- Plain bearing between the connecting rod and the crankpin of a 2.5 cc two-stroke model engine.
- Rod: aluminium, 3.5 mm thick, with a 5.50 mm eye. A 1 mm oil hole enters the eye at mid-thickness, 45 degrees from the rod's length.
- Crankpin: hardened steel, 4.46 mm.
- Peak load 726 N, at speeds up to 25,000 rpm.
- The only lubricant is the oil in the fuel mist that fills the crankcase.
- The bush must stay put in the eye, and oil must reach the pin however the bush happens to be turned when fitted.
- 3,000 a year.

The peak pressure is 726 N / (4.5 × 3.5 mm) = 46 MPa with sparse oil, so I choose phosphor bronze, turned from bar.

The outside is 5.52 mm, a 0.02 mm press in the eye, with a 0.3 mm lead-in at one end. The wall is only 0.5 mm, so pressing closes the bore by about 0.01 mm. I therefore turn it to 4.51 mm, which leaves 0.04 mm on the crankpin.

One 1 mm hole at mid-width carries the oil through. If the bush went in turned, that hole would miss the rod's. A groove round the outside, 1 mm wide and 0.16 mm deep, joins the two at any angle. It still leaves 0.34 mm of bronze beneath. The length matches the rod's 3.5 mm, so the pin bears over the rod's full width.

CAD program (CadQuery, mm):

```python
"""Rod bush."""

import cadquery as cq

ROD_W = 3.5
BUSH_D = 5.5
CRANKPIN_D = 4.5
OIL_D, OIL_ANGLE, BUSH_FIT = 1, 45, 0.02  # the big end is oiled through its shoulder

bore_r = (CRANKPIN_D + 0.01) / 2
outer_r = (BUSH_D + BUSH_FIT) / 2
groove_r = (BUSH_D - 0.3) / 2

bush = (
    cq.Workplane("XZ")
    .polyline(
        [
            (bore_r, 0),
            ((BUSH_D - 0.2) / 2, 0),
            (outer_r, 0.3),
            (outer_r, (ROD_W - OIL_D) / 2),
            (groove_r, (ROD_W - OIL_D) / 2),
            (groove_r, (ROD_W + OIL_D) / 2),
            (outer_r, (ROD_W + OIL_D) / 2),
            (outer_r, ROD_W),
            (bore_r, ROD_W),
        ]
    )
    .close()
    .revolve(360, (0, 0, 0), (0, 1, 0))
)

oil_hole = (
    cq.Workplane("YZ", origin=(0, 0, ROD_W / 2))
    .circle(OIL_D / 2)
    .extrude(BUSH_D)
    .rotate((0, 0, 0), (0, 0, 1), OIL_ANGLE)
)

result = bush.cut(oil_hole)
```
